Two alike feet, 400 a year, carry an 860 kg transformer on cross members 100 mm wide, and must pass between frame sides 605 mm apart as it is lowered in. From the middle of its cross member, x to the right and y to the back, M12 bolts into the cross member stand at x ±255, y 25 mm, and may be 2 mm out; the core rests on a pad that reaches to x ±81 mm, but its stepped underside bears only over x ±49.5 mm, and two clamp beams with 8 mm flanges are held by M12 x 20 bolts from above at x ±113, y 0. Insulators with M8 studs, 32 mm thick at the base and 40 mm at the waist, stand on the foot at x -275, -230 (front foot only) and 185, y -25 mm; while the transformer hangs from its beams, each foot may carry half its weight, 4.2 kN, between the beam bolts.

Standing, the foot lies on its cross member and hardly bends. Hoisting is the worst case: 4.2 kN spread over the 99 mm on which the core bears, held at x ±113 mm, gives 2,100 N x (113 - 24.75) mm = 185 N m. Flat bar of 100 x 15 mm has 3,750 mm³, so it sees 49 MPa. The 15 mm also lets a beam bolt reach 12 mm into its thread.

S235 bar is sawn to 570 mm, drilled in a jig and painted. That length leaves 35 mm of play between the frame sides. The left end stands out 20 mm further than the right one, because the outermost insulator at x -275 needs steel under its whole base.

Insulators and foot bolts sit on opposite sides of the centreline. In one row they would be only 20 to 25 mm apart on the left, and the bolt's flange of 26.6 mm would foul the insulators. The 16 mm holes give the M12 foot bolts 2 mm of play all round. The other holes are tapped.

The part in build123d (millimetres):

```python
"""Transformer foot."""

from build123d import *

FOOT_W = 100
FOOT_T = 15
FOOT_L = 550
FOOT_NOSE = 20  # on the left, under the outermost insulator
FOOT_BOLT_X, FOOT_STAGGER, FOOT_HOLE = 255, 25, 16
TIE_X = 113
POLE_X = -230
POLE_PITCH = 45
POLE_XS = [POLE_X + k * POLE_PITCH for k in (1, 0, -1)]
UP = (Align.CENTER, Align.CENTER, Align.MIN)
CUT = Mode.SUBTRACT
BOTH = (-1, 1)


def block(x0, x1, y0, y1, z0, z1, mode=Mode.ADD):
    with Locations(((x0 + x1) / 2, (y0 + y1) / 2, (z0 + z1) / 2)):
        Box(abs(x1 - x0), abs(y1 - y0), abs(z1 - z0), mode=mode)


def boss(d, z0, z1, points=((0, 0),), mode=Mode.ADD):
    with Locations(*[(x, y, min(z0, z1)) for x, y in points]):
        Cylinder(d / 2, abs(z1 - z0), align=UP, mode=mode)


def foot_bar(nose=0):
    block(-FOOT_L / 2 - nose, FOOT_L / 2, -FOOT_W / 2, FOOT_W / 2, 0, FOOT_T)
    boss(FOOT_HOLE, 0, FOOT_T, [(s * FOOT_BOLT_X, FOOT_STAGGER) for s in BOTH], CUT)


FOOT_POST_XS = (POLE_XS[1], POLE_XS[2], -POLE_XS[0])  # studs of the insulators; the first is used on the front foot only

with BuildPart() as foot:
    foot_bar(FOOT_NOSE)
    boss(12, 0, FOOT_T, [(s * TIE_X, 0) for s in BOTH], CUT)
    boss(8, 0, FOOT_T, [(x, -FOOT_STAGGER) for x in FOOT_POST_XS], CUT)

result = foot.part
```
